We need 3,600 posts a year, 18 for each drone body. They keep its two level plates 40 mm apart and give screws something to bite on at both ends.

The screws are M3 x 8. They pass through 1.5 mm of sheet at the top and 2 mm at the bottom. The top ones come out now and then for service.

Room is short in two places. Some posts stand in pairs, 8.5 mm between centres. Others stand with their centres 4.25 mm from the face of a wall. The load along a post is at most the whole payload, 118 N. Keep them light; they may get damp.

The pairs and the wall limit the diameter to less than 8.5 mm. I choose 6 mm round bar: it leaves 2.5 mm between paired posts, 1.25 mm to the wall, and 1.5 mm of metal round an M3 thread. Strength doesn't decide anything, as 118 N on that ring is about 6 MPa. The screws load it more: tightened to 1 N m, one clamps with about 1.7 kN, which is some 110 MPa on the 15 mm² where the chamfered end meets the plate, against a yield of about 240 MPa. So 6061-T6 is enough, turned and anodised.

Length is what matters. Each piece is sawn, then faced to 40 mm, and the ends get 0.3 mm chamfers.

A screw reaches 6.5 mm in at the top and 6 mm at the bottom. Both ends are tapped 7.5 mm deep in a 9.5 mm drilling, so no screw bottoms before its head clamps, and the post can go in either way up. The middle stays solid, since drilling it through would save very little.

The model, in build123d:

```python
"""Standoff."""

import math
from build123d import *

DECK_GAP = 40
M3 = 3
M3_CORE = 2.5
DRILL_POINT = 140
EDGE = 0.3
POST_D, POST_THREAD, POST_DRILL = 6, 7.5, 9.5
LOW = (Align.CENTER, Align.CENTER, Align.MIN)


def tapped_hole(major, core, thread, drilled):
    """What drill and tap take out of a blind hole, downward from z = 0."""
    point = core / 2 / math.tan(math.radians(DRILL_POINT / 2))
    with BuildPart() as hole:
        with BuildSketch(Plane.XZ):
            Polygon((0, 0), (0, -drilled - point), (core / 2, -drilled), (core / 2, -thread), (major / 2, -thread), (major / 2, 0), align=None)
        revolve(axis=Axis.Z)
    return hole.part


with BuildPart() as post:
    Cylinder(POST_D / 2, DECK_GAP, align=LOW)
    chamfer(post.edges().filter_by(GeomType.CIRCLE), EDGE)
    with Locations(Pos(0, 0, DECK_GAP), Rot(180, 0, 0)):
        add(tapped_hole(M3, M3_CORE, POST_THREAD, POST_DRILL), mode=Mode.SUBTRACT)

result = post.part
```
